Hoe shanks must be set anywhere along a 50 mm square tube that has no holes in it. Design the bracket that carries one shank.

The shank is a flat bar, 12 mm thick and 40 mm wide. It hangs on an M12 pivot bolt level with the tube's centre and 48 mm behind the tube's rear face. An M6 bolt, 50 mm below the pivot, holds it upright and must shear when the blade, 465 mm below the pivot, meets about 1.1 kN. The bracket must survive that.

One pattern serves both sides of the machine; on the left it is fitted upside down. Beside the shank there is 60 mm before the next tool's bolt head. Two lift plates and a centre post are welded to the tube. On each side a fixed lift column stands 283 to 333 mm from the machine's middle and 27 to 77 mm behind the tube's rear face, and the brackets pass it as the hoe lifts. Expect soil, stones and rain. Six per robot, 180 a year.

The shank needs a flat cheek to swing against and the tube needs a flat pad, at right angles. Rolled angle has both, so I saw 130 mm lengths of 75 × 50 × 8 mm S235 and drill them.

The 50 mm leg lies on the tube. Two 13.5 mm holes, 32 mm above and below centre, let M12 bolts pass the tube with 1 mm to spare and clamp it from the far side, so the bracket slides anywhere between the centre post and the lift plates, or outboard of the columns, and can't turn on the square. Outboard of a column, keep the shank's centre at least 365 mm from the machine's middle: the end of a 35 mm pivot bolt stands 29 mm inboard of it, which leaves 3 mm to the column. The 75 mm leg takes the 12.2 mm pivot hole 48 mm out.

When the M6 bolt shears, it pushes with 1.1 × 465/50 = 10.2 kN. On 8 mm of steel that is 213 MPa of bearing pressure, below yield. There are two 6.2 mm shear-bolt holes, 50 mm either side of the pivot, because the left-hand brackets are turned over.

CAD program (FreeCAD, mm):

```python
"""Shank carrier. It clamps anywhere on the tool bar's free lengths, either way up. The shank hangs on its long leg by a pivot bolt and an M6 shear bolt,
which lets it swing back at about 1.1 kN on the blade; the shank would bend at 2.8 kN."""

import FreeCAD as App
import Part
from FreeCAD import Vector

X, Y = Vector(1, 0, 0), Vector(0, 1, 0)
CLEAR = {3: 3.4, 4: 4.5, 5: 5.5, 6: 6.6, 8: 9, 10: 11, 12: 13.5}
CARRIER_W, CARRIER_H, CARRIER_T, CARRIER_L, CARRIER_BOLT, CARRIER_PIVOT = 50, 75, 8, 130, (30, 32), 48
SHANK_PIVOT_D = 12.2
SHEAR_D = 6.2
SHEAR_R = 50


def outline(points, z=0):
    """A flat face through the points, at height z."""
    return Part.Face(Part.makePolygon([Vector(x, y, z) for x, y in points + points[:1]]))


def holes(shape, d, places, axis, reach=12):
    """Holes along axis, through whatever lies within reach of the places."""
    return shape.cut([Part.makeCylinder(d / 2, 2 * reach, q - axis * reach, axis) for q in places])


CARRIER_BOLTS = [Vector(CARRIER_BOLT[0], CARRIER_T, s * CARRIER_BOLT[1]) for s in (-1, 1)]

w, h, t = CARRIER_W, CARRIER_H, CARRIER_T
p = outline([(0, 0), (w, 0), (w, t), (t, t), (t, h), (0, h)], -CARRIER_L / 2).extrude(Vector(0, 0, CARRIER_L))
p = holes(p, CLEAR[12], CARRIER_BOLTS, Y)
p = holes(p, SHANK_PIVOT_D, [Vector(0, CARRIER_PIVOT, 0)], X)
p = holes(p, SHEAR_D, [Vector(0, CARRIER_PIVOT, s * SHEAR_R) for s in (-1, 1)], X)

result = p
Part.show(result)
```
